A robot vacuum's right wheel hangs on a swinging arm full of gears. This is the arm's inner half; 50,000 a year.

Datum: motor axis and motor face; x to the wheel axle, y down, z outward.

- Motor: 24.4 mm across, 31 long, M2 threads at y ±8.5, and a boss on its face 6.4 across and 1.5 high.
- The arm swings 30° about the motor axis, in a seat 28.65 across at z = 0 that narrows inward by 0.6° a side.
- Gear pins, 2 mm: x = 9.5, 21 and 35.4. Axle: x = 51.85, in a bush 8 x 4 at z = -5 to -1, with a collar 6.4 across at z = 0.6 to 1.8.
- Gears start at z = 1.8; the largest here is 11.5 in radius, at x = 35.4. Those at x = 9.5 and 35.4 have recesses round their pins, 8.2 and 17.1 across, up to z = 3.8.
- The wheel turns behind z = -0.7, with a recess 13 across down to z = -5.2.
- The cover meets it at z = 6, fixed by 2.2 mm thread-forming screws at (49.85, ±16.5) and (13.5, ±9.9).
- A spring hooks on at (-4.1, -37.3, 7.8) and pulls up to 15 N along x.
- Wheel: up to 19 N, 0.6 N m at stall. Grease inside, dust outside.

The case has to be bearing, gearbox and spring lever at once, so I mould it in nylon with 30% glass, which stays stiff under the pins. It parts at its back: the gear room faces one way, the motor tube the other.

The tube is the pivot. It is 28.4 mm across at its root and takes the seat's taper, which leaves 0.12 mm all round.

The spring lever is 6 x 3.3 mm. At its root it sees 15 N x 25 mm / 19.8 mm³ = 19 MPa. The peg for the spring's hook, 3.1 mm across, sees 15 N x 4.5 mm / 2.8 mm³ = 24 MPa. Both are low for this material.

The outer two pins stand in bosses with seats 3.15 mm deep. The middle pin has only the 1.6 mm wall, so its seat is 1.15 deep and the cover must hold it. Pin holes are 1.98 mm, for a tight fit.

Two spigots beside the axle, 4.3 mm across, place the cover, and their screws run through them. A boss behind the wall holds the bush inside the wheel's recess.

CAD program (CadQuery, mm):

```python
"""Right gear case. The left one is drawn, with y up, and mirrored at the end, which turns y down."""

import math
import cadquery as cq

DRAFT = 0.6
RIB_CORNER = 0.6  # inside radius at the roots of ribs
SMALL_PILOT = 1.7
WHEEL_R = 34
TRAVEL = 27
WHEEL_STAGES = [(0.5, 12, 26), (0.5, 12, 34), (0.6, 11, 37), (0.7, 12, 35)]  # module, pinion, wheel
PIVOT_Z = 53
ARM_Y = 121.7
ARM_WALL = 1.6
ARM_SPLIT = 6
ARM_END_R = 15
TUBE_D, TUBE_L, LEVER, LEVER_W, LEVER_T, SPRING_Y = 28.4, 28.5, 37.5, 6, 3.3, 129.5
BUSH_D = 8
BUSH_SEAT = 7.92
BUSH_L = 4
PIN_FLOOR = 0.45
PIN_SEAT, PIN_BOSS, SPIGOT_D, SPIGOT_L = 1.98, 3.6, 4.3, 1.3  # the gear pins stand tight in the case, and two spigots place the cover
AXLE_COLLAR_D = 6.4
LEFT, RIGHT = -1, 1
SIDES = (LEFT, RIGHT)


def polar(radius, degrees, about=(0, 0)):
    angle = math.radians(degrees)
    return about[0] + radius * math.cos(angle), about[1] + radius * math.sin(angle)


def both(points):
    """Each point at -y and at y."""
    return [(x, side * y) for x, y in points for side in SIDES]


def centres(stages):
    """Distance of each gear's axis from the motor's."""
    return [sum(m * (a + b) / 2 for m, a, b in stages[:k]) for k in range(len(stages) + 1)]


ARM_AXES = centres(WHEEL_STAGES)
ARM_L = ARM_AXES[-1]
HANG, RAISED = (math.degrees(math.asin((PIVOT_Z - WHEEL_R - lift) / ARM_L)) for lift in (0, TRAVEL))
SWING = HANG - RAISED
LEAN = SWING / 2  # the spring lever swings evenly about the upright
ARM_SCREWS, ARM_LUG_R = both([(ARM_L - 2, 16.5), (13.5, 9.9)]), 3.2
ARM_HEEL, ARM_HEEL_R, MOTOR_SCREW = 8.5, 4.2, 8.5
GEAR_PINS = [(x, 0) for x in ARM_AXES[1:4]]


def discs(d, points, z0, z1, draft=0):
    """Round prisms from z0 to z1 that narrow by their draft on the way."""
    return cq.Workplane("XY", origin=(0, 0, z0)).pushPoints(points).circle(d / 2).extrude(z1 - z0, taper=draft)


def hull(z, *circles):
    """The outline drawn at z tight round circles (x, y, radius), given counter-clockwise."""
    pairs = list(zip(circles, circles[1:] + circles[:1]))
    normals = [
        math.degrees(math.atan2(b[1] - a[1], b[0] - a[0]) - math.acos((a[2] - b[2]) / math.dist(a[:2], b[:2])))
        for a, b in pairs
    ]
    first = circles[0]
    outline = cq.Workplane("XY", origin=(0, 0, z)).moveTo(*polar(first[2], normals[0], first))
    for (a, b), n, after in zip(pairs, normals, normals[1:] + normals[:1]):
        middle = n + (after - n) % 360 / 2
        outline = outline.lineTo(*polar(b[2], n, b)).threePointArc(polar(b[2], middle, b), polar(b[2], after, b))
    return outline.close()


def arm_outline(z, inset=0):
    return hull(
        z,
        (0, -ARM_HEEL, ARM_HEEL_R - inset),
        (ARM_L, 0, ARM_END_R - inset),
        (0, ARM_HEEL, ARM_HEEL_R - inset),
        (0, 0, 6 - inset),
    )


# Wall, rim and screw bosses
room = (
    arm_outline(ARM_SPLIT, ARM_WALL - 0.1)
    .extrude(ARM_WALL - ARM_SPLIT, taper=DRAFT)
    .cut(discs(6.2, ARM_SCREWS[2:], ARM_WALL, ARM_SPLIT, DRAFT))
    .faces("<Z")
    .edges()
    .fillet(RIB_CORNER)
)
case = (
    arm_outline(0)
    .extrude(ARM_SPLIT, taper=DRAFT)
    .union(discs(2 * ARM_LUG_R, ARM_SCREWS[:2], 0, ARM_SPLIT, DRAFT))
    .cut(room)
)

# Motor tube, spring lever and bush seat
lever_angle = 90 + HANG - LEAN
tip = polar(LEVER, lever_angle)
lever_start = ARM_HEEL + 2
inside = arm_outline(-1, 0.5).extrude(6)
lever = (
    cq.Workplane("XY")
    .pushPoints([polar((lever_start + LEVER) / 2, lever_angle)])
    .slot2D(LEVER - lever_start + LEVER_W, LEVER_W, lever_angle)
    .extrude(LEVER_T, taper=DRAFT)
    .cut(inside)
)
case = (
    case.union(discs(TUBE_D, [(0, 0)], 0, -TUBE_L, DRAFT))
    .union(discs(TUBE_D, [(0, 0)], 0, ARM_WALL).cut(inside))
    .cut(discs(24.6, [(0, 0)], 0, -TUBE_L, -0.5))
    .union(lever)
    .union(discs(3.1, [tip], 1, SPRING_Y - ARM_Y + 3.5, DRAFT))
    .union(discs(BUSH_D + 3.6, [(ARM_L, 0)], 0.5, -BUSH_L - 1, DRAFT))
)
case = case.edges(
    cq.selectors.BoxSelector((ARM_L - 6.5, -6.5, -0.1), (ARM_L + 6.5, 6.5, 0.1), boundingbox=True)
).fillet(RIB_CORNER)
case = (
    case.cut(discs(BUSH_SEAT, [(ARM_L, 0)], -1, -BUSH_L - 1))
    .cut(discs(AXLE_COLLAR_D + 0.5, [(ARM_L, 0)], -2, ARM_WALL))
    .cut(discs(6.5, [(0, 0)], 0, ARM_WALL))
    .cut(discs(2.2, both([(0, MOTOR_SCREW)]), 0, ARM_WALL))
    .union(discs(4.6, GEAR_PINS[::2], ARM_WALL - 0.5, PIN_BOSS))
    .cut(discs(PIN_SEAT, GEAR_PINS, PIN_FLOOR, PIN_BOSS))
)

spigots = discs(SPIGOT_D, ARM_SCREWS[:2], ARM_SPLIT, ARM_SPLIT + SPIGOT_L).faces(">Z").edges().chamfer(0.3)
case = case.union(spigots).cut(discs(SMALL_PILOT, ARM_SCREWS, 0, ARM_SPLIT + SPIGOT_L))

result = case.mirror("XZ")
```
